In the nose of a robot's elbow, a ball bearing supports the aluminium hub that turns the forearm. Its inner ring is a light press fit on the hub and could creep off when cold. Please close the gap that would let it.

Measured from the hub's shoulder, the bearing fills the first 13 mm of the journal. The forearm's flat face closes the journal's end at 16.5 mm and must seat on the hub, not on your part. The journal is 100.03 mm in diameter. The bearing's inner ring is 112 mm across, and its seal and outer ring beyond that stand still.

The part turns with the hub at up to 370 deg/s. It carries no working load, since the outer ring is free to slide. Temperature runs from 0 °C to about 60 °C at the joint. One per arm, 300 arms a year.

A plain ring between bearing and forearm does the job. The gap is 16.5 − 13 = 3.5 mm, and I make the ring 3.3 mm long. The 0.2 mm of end play ensures that the forearm seats on the hub, while the inner ring can creep no further than that.

The bore is 100.2 mm, so the ring slips over the journal with 0.17 mm to spare. Made of 6061, it grows and shrinks with the aluminium hub and keeps that clearance from cold to warm. The outside is 106 mm. That gives a wall of 2.9 mm and keeps the ring 3 mm inside the inner ring's edge, away from the seal.

It is turned from tube, which wastes far less than bar at this bore, then parted off and faced to length, the one size that matters. Chamfers of 0.3 mm keep burrs from holding it off its neighbours. A thin anodised layer protects the surface.

The part in CadQuery (millimetres):

```python
"""J4 bearing spacer. z = 0 is its face toward the bearing, 13 mm from the hub's shoulder; the X values below lie along the hub's axis, with that shoulder at 123.5."""

import cadquery as cq

J4_BEARING = (100, 125, 13)
J4_BEARING_X = 123.5
J4_SPACER_BORE, J4_SPACER_D, J4_END_PLAY = 100.2, 106, 0.2  # a spacer shuts the inner ring in between the hub's shoulder and the forearm
ROOT_X = 140
J4_SPACER_X = J4_BEARING_X + J4_BEARING[2]
J4_SPACER_L = ROOT_X - J4_SPACER_X - J4_END_PLAY


def chamfered(r0, r1, z0, z1, c=0.5):
    return [(r0 + c, z0), (r1 - c, z0), (r1, z0 + c), (r1, z1 - c), (r1 - c, z1), (r0 + c, z1), (r0, z1 - c), (r0, z0 + c)]


def bearing_spacer_profile():
    return chamfered(J4_SPACER_BORE / 2, J4_SPACER_D / 2, 0, J4_SPACER_L, 0.3)


profile = bearing_spacer_profile()

result = cq.Workplane("XZ").polyline(profile).close().revolve(360, (0, 0), (0, 1))
```
